This piece joins a steel gear to a 12 mm rotor mast. It passes 38 N m at peak, and it also takes the rotor's lift, 520 N upward, from the mast into a sleeve above.

Heights are z from the aircraft's feet, on the mast's axis:
- z 405: inner ring of a 12 x 24 bearing, on which the piece stands; the ring is 15.8 mm across.
- z 416: underside of the gear's web. The web is 3 mm thick, with a 20 mm bore and six 4.5 mm holes on an 18 mm radius. Under it is a recess 96 mm wide, down to z 410.
- z 428 to 429.5: a lid with a 21 mm hole.
- z 441: a 5 mm cross hole through the mast, for a bolt with an 8.5 mm head.
- z 448: the sleeve's lower end, 15 mm across.

It runs in grease at 1,050 rpm. We build 100 a year. The gear must run true and come off for replacement.

The torque leaves through one 5 mm cross bolt, so the wall round that bolt decides the material. Each wall is 3 mm thick at the flats. The two forces act 15 mm apart, so 38 N m gives 2.5 kN on 3 x 5 mm, or 170 MPa. 7075-T6 carries that with a margin of more than two.

The piece is turned, as every working face is round or square to the axis, except the bolt's two flats, which are milled afterwards. A 15 mm foot stands on the bearing's inner ring only. Above it a 46 mm flange, 6 mm thick, fills part of the gear's recess and has six M4 threads, so the gear unbolts. A 19.96 mm neck centres the gear and passes the lid.

The neck runs on to z 448 and meets the sleeve there, so lift goes from bolt to hub to sleeve. Two flats 18 mm apart give the bolt's head and nut a square seat. They are 8.6 mm wide, just enough for the head.

CAD program (CadQuery, mm):

```python
"""Gear hub."""

import cadquery as cq

PLAY = 0.04
SIDES = (1, -1)  # the flats toward +x and -x
DECK_Z = 392
PLATE_T = 3
DECK_TOP = DECK_Z + PLATE_T
BEARING_PLATE_T = 10
GEAR_Z = 416
GEAR_FACE = (-6, 10)
GEAR_PILOT = 20
GEAR_SCREW_R = 18
MAST_D = 12
GEAR_BOLT_Z = 441
CROSS_HOLE = 5
EDGE = 0.3
SHAFT_FOOT_Z = DECK_TOP + BEARING_PLATE_T
GEAR_HUB = [(15, SHAFT_FOOT_Z, GEAR_Z + GEAR_FACE[0]), (46, GEAR_Z + GEAR_FACE[0], GEAR_Z), (GEAR_PILOT - PLAY, GEAR_Z, 448)]

# steps of (diameter, from, to)
hub = cq.Workplane("XY")
for d, a, b in GEAR_HUB:
    hub = hub.copyWorkplane(cq.Workplane("XY", origin=(0, 0, a))).circle(d / 2).extrude(b - a)

# the bore, then the free edges broken: both ends and the flange rim
hub = (
    hub.faces(">Z").workplane().hole(MAST_D)
    .edges("<Z or >Z").chamfer(EDGE)
    .edges(cq.selectors.RadiusNthSelector(-1)).chamfer(EDGE)
)

gear_screws = (
    cq.Workplane("XY", origin=(0, 0, GEAR_Z))
    .polarArray(GEAR_SCREW_R, 0, 360, 6)
    .circle(4 / 2)
    .extrude(GEAR_HUB[1][1] - GEAR_Z)
)
hub = hub.cut(gear_screws)

for s in SIDES:
    flat = cq.Workplane("XY", origin=(s * 10.5, 0, GEAR_BOLT_Z - 6)).box(
        3, 20, 450 - (GEAR_BOLT_Z - 6), centered=(True, True, False)
    )
    hub = hub.cut(flat)

cross_hole = cq.Workplane("YZ", origin=(0, 0, GEAR_BOLT_Z)).circle(CROSS_HOLE / 2).extrude(9, both=True)
hub = hub.cut(cross_hole)

result = hub
```
